- Contact piece on the moving finger of a 600 V air circuit breaker. One place on it must take the arc, another the steady current.
- Sits on a flat of the copper finger, 8 mm wide and 49 mm long, and is silver-brazed to it. Fingers stand at 8.3 mm pitch.
- Meets two fixed contacts with a common flat face, each 14 mm high, their middles 34 mm apart. The touching points stand 3 mm off the finger's flat.
- As the contacts meet, the finger's upper end leans 2.5 degrees toward the fixed face. It then rocks, and when shut leans 7.5 degrees away.
- Current: 2000 A / 6 fingers = 333 A. Fault: 143 kA / 6 = 24 kA peak.
- Spring force at the touching point: 160 N.
- 5,000 operations, indoors at 40 °C.
- 27,000 a year.

Arcing and carrying have to happen at different places, and the finger's rocking can do the switching between them. So the tip has two crowns of 20 mm radius, 34 mm apart. The upper one leads at first touch. Once the finger has rocked back, the lower one carries the 333 A, and the upper stands 34 x sin 7.5° = 4.4 mm clear. On opening the order reverses, so the arc is drawn on the upper crown.

At 7.5 degrees the touching point has rolled 20 x sin 7.5° = 2.6 mm toward the lower end. The crown reaches 6 mm that way, so it never bears on its edge.

Silver with tin oxide resists welding under fault current better than plain silver. But braze doesn't wet the oxide well, and a tip of this one material throughout couldn't be brazed soundly to the finger. So the 0.3 mm next to the finger is fine silver, within the same outline, which leaves 2.7 mm of the tin oxide material at the crowns. The profile is the same across the whole 8 mm width, so the tip is extruded as a bar with this silver back and cut to length. A die that presses it along the width can't lay so thin a layer. Between the crowns nothing touches, so the tip is only 1.5 mm thick there and uses less silver.

The model, in OpenSCAD:

```openscad
// Finger tip. It rocks on two crowns: the toe touches first and parts last, and takes the arc; the heel carries the current.
// The origin is the centre of the heel's arc, the lower one. The face at y = 17 sits on the finger's flat, and z points up the finger.
// From y = 17 to 17.3 it is fine silver, for the braze; the rest is silver with tin oxide.

$fn = 192;

CONTACT_THICK = 8;
TIP = 3;
TIP_CROWN = 20;
TIP_RISE = 23;
TOE_RISE = 57;

seat = TIP_CROWN - TIP;
toe = TOE_RISE - TIP_RISE;

module profile() {
    intersection() {
        union() {
            for (y = [0, toe])
                translate([0, y]) circle(r = TIP_CROWN);
            square([seat + TIP / 2, toe]);
        }
        translate([seat, -6]) square([2 * TIP_CROWN - seat, toe + 12]);
    }
}

rotate([90, 0, 90])
    linear_extrude(height = CONTACT_THICK, center = true)
        profile();
```
